- Outer support for the linkage that lifts a seated robot's left leg, and its foot on the seat.
- Datum: hip axis along x; y back, z up. The guard lies toward negative x, mm.
- Hip axle: 8 mm tube, 4.3 bore, ending at x −64.4, held by an M4 × 40 screw from outside. The turning lever's face is at x −49.
- Crank journal: 8 mm, at y 45, z 0, reaching x −68; turns 175°.
- Fixed bracket: face x −38.4, with a 4.2 × 25 screw at y 21, z 18. A 13 mm circle round that screw stays clear of the linkage.
- Elsewhere moving parts reach x −60.
- Lifting the leg, the link pushes axle and journal apart with up to 530 N.
- Seated, the torso leans back 12°. The linkage then hangs 61 below the axis; the seat presses up with 45 N, 20 to 42 behind it.
- 5 a year, indoors.

The link's push runs in a short loop from axle to journal, so the guard is first of all a tie between those two points. A 7 mm plate starts at x −60.5, just clear of the linkage. At the journal's bore it has (24 − 8.3) × 7 = 110 mm² left, so even the full 530 N gives only 4.8 MPa.

An 18 mm boss reaches in to 0.6 mm from the lever and holds the axle's end in a 14.8 mm deep seat. A 12 mm post runs to the bracket and stops the plate from turning about the axle. Its screw head is sunk inside the post. The journal runs in a plain 8.3 mm bore.

Two webs drop to a lower edge 63 mm under the axis, 2 mm below the linkage. The edge is tilted 12° so that it lies level from front to back when the robot sits. The piece is solid PLA, printed on its outer face, which puts the tie's pull along the layers.

CAD program (build123d, mm):

```python
"""Left hip guard."""

import math
from collections import namedtuple
from functools import cache
from build123d import *

LEAN = 12
Servo = namedtuple("Servo", "near far width below top lug lug_out hole_out hole_gap hole_d horn_top horn_d horn_t circle shaft_d boot")
GIANT = Servo(17, 49, 30, 42, 13, 4, 8.5, 4.5, 18, 4.2, 25.6, 39, 7, 28, 8, (8, 5.4, 5))  # quarter-scale case, holes 75 x 18
Fork = namedtuple("Fork", "servo half cheek radius gap bush grip")
BIG = Fork(GIANT, 39, 10, 22, 0.6, (7, 4.3, 10), 7.5)
Linkage = namedtuple("Linkage", "servo axis pin crank link side out face ratio crank_t link_t hub tip bush sunk bolt_hole")
HIP_LINKAGE = Linkage(GIANT, (45, 0), (64, -37), 44, 66, 1, -1, -39, 1.49, 10, 7, 18, 9, (8, 4.3, 15), 7, 4.5)  # servo turns 175 degrees
PLAY = 0.3
SLIP = 0.15
LEAD_IN = 0.6
CLEAR_M3 = 3.4
CLEAR_42 = 4.5
PIVOT_BORE = 8.6
GUARD_X, GUARD_LEG, GUARD_LEG_D, GUARD_GRIP, GUARD_BOSS = (-67.5, -60.5), (21, 18), 12, 10.1, 18
SHOE_DROP = 63
SHOE_R = 6
SHOE_Y = (20, 42)
AXLE = (8, 4.3, 30)
AXLE_SUNK = 4
X, Y, Z = Vector(1, 0, 0), Vector(0, 1, 0), Vector(0, 0, 1)
CUT = Mode.SUBTRACT


def site(x, y, z, up=Z, along=None):
    """A place whose z points along up; for a screw, the middle of the face under its head."""
    up = Vector(up)
    return Plane((x, y, z), x_dir=along or (Y if abs(up.X) > 0.9 else X), z_dir=up).location


def polar(radius, angle):
    return radius * math.cos(math.radians(angle)), radius * math.sin(math.radians(angle))


AXLE_PLACE = site(BIG.gap - BIG.half + AXLE_SUNK - AXLE[2], 0, 0, -X)
GUARD_SCREW = site(BIG.gap - BIG.half - GUARD_GRIP, *GUARD_LEG, -X)


def lobe(a, ra, b, rb):
    """Two circles and their tangents."""
    heading = math.degrees(math.atan2(b[1] - a[1], b[0] - a[0]))
    spread = math.degrees(math.acos((ra - rb) / math.dist(a, b)))
    on = lambda centre, r, angle: Vector(*centre) + Vector(*polar(r, heading + angle))
    with BuildSketch() as sketch:
        with BuildLine():
            ThreePointArc(on(a, ra, spread), on(a, ra, 180), on(a, ra, -spread))
            Line(on(a, ra, -spread), on(b, rb, -spread))
            ThreePointArc(on(b, rb, -spread), on(b, rb, 0), on(b, rb, spread))
            Line(on(b, rb, spread), on(a, ra, spread))
        make_face()
    return sketch.sketch


def prism(sketch, axis, span, mode=Mode.ADD, edge=0):
    """Extrudes along "x" (sketch in y, z), "y" (in x, z) or "z" (in x, y); edge chamfers both ends."""
    low, high = sorted(span)
    plane = {"x": Plane.YZ.offset(low), "y": Plane.XZ.offset(-high), "z": Plane.XY.offset(low)}[axis]
    solid = extrude(plane * sketch, amount=high - low, dir=plane.z_dir, mode=Mode.PRIVATE).solid()
    if edge:
        ends = solid.faces().sort_by(Axis(plane.origin, plane.z_dir))
        solid = solid.chamfer(edge, None, [*ends[0].outer_wire().edges(), *ends[-1].outer_wire().edges()])
    add(solid, mode=mode)


def pegs(places, d, span, mode=Mode.ADD):
    """A cylinder along the z of each place."""
    with Locations(*[p * Pos(0, 0, sum(span) / 2) for p in places]):
        Cylinder(d / 2, abs(span[1] - span[0]), mode=mode)


def passes(places, depth, d=CLEAR_M3, head=0, above=0):
    """Clearance holes, counterbored for the head if asked."""
    pegs(places, d, (0.5, -depth), CUT)
    if head:
        pegs(places, head, (0, above), CUT)


def mouths(places, d, size=LEAD_IN):
    """Lead-ins of round bores that open at these places."""
    with Locations(*[p * Pos(0, 0, -size / 2) for p in places]):
        Cone(d / 2, d / 2 + size, size, mode=CUT)


def spacer_seat(d, place, depth):
    """A sunk spacer takes the side load, which its screw then does not feel."""
    pegs([place], d + SLIP, (0, -depth), CUT)
    mouths([place], d + SLIP)


@cache
def make_left_hip_guard():
    """Holds the outer ends of the hip's axle and of the crank's journal. Its lower edge lies level when the robot sits, and keeps the linkage off the seat.."""
    level, cheek, axis = Rot(0, 0, LEAN), -BIG.half - BIG.cheek - BIG.gap, HIP_LINKAGE.axis
    front, rear = (tuple((level * Pos(y, SHOE_R - SHOE_DROP)).position)[:2] for y in SHOE_Y)
    with BuildPart() as guard:
        with BuildSketch(mode=Mode.PRIVATE) as plate:
            for a, ra, b, rb in (((0, 0), 11, axis, 12), ((0, 0), 11, GUARD_LEG, 6.5), (axis, 12, GUARD_LEG, 6.5), ((0, 0), 10, front, SHOE_R), (axis, 10, rear, SHOE_R), (front, SHOE_R, rear, SHOE_R)):
                add(lobe(a, ra, b, rb))
        prism(plate.sketch, "x", GUARD_X)
        pegs([site(0, 0, 0, X)], GUARD_BOSS, (GUARD_X[1], cheek))
        pegs([site(0, *GUARD_LEG, X)], GUARD_LEG_D, (GUARD_X[1], BIG.gap - BIG.half))
        spacer_seat(AXLE[0], site(cheek, 0, 0, X), cheek - AXLE_PLACE.position.X)
        passes([site(GUARD_X[0], 0, 0, -X)], 5, CLEAR_42)
        passes([GUARD_SCREW], GUARD_GRIP, CLEAR_42, PIVOT_BORE, 20)
        pegs([site(0, *axis, X)], HIP_LINKAGE.bush[0] + PLAY, GUARD_X, CUT)
        mouths([site(GUARD_X[0], *axis, -X)], HIP_LINKAGE.bush[0] + PLAY)
    return guard.part


result = make_left_hip_guard()
```
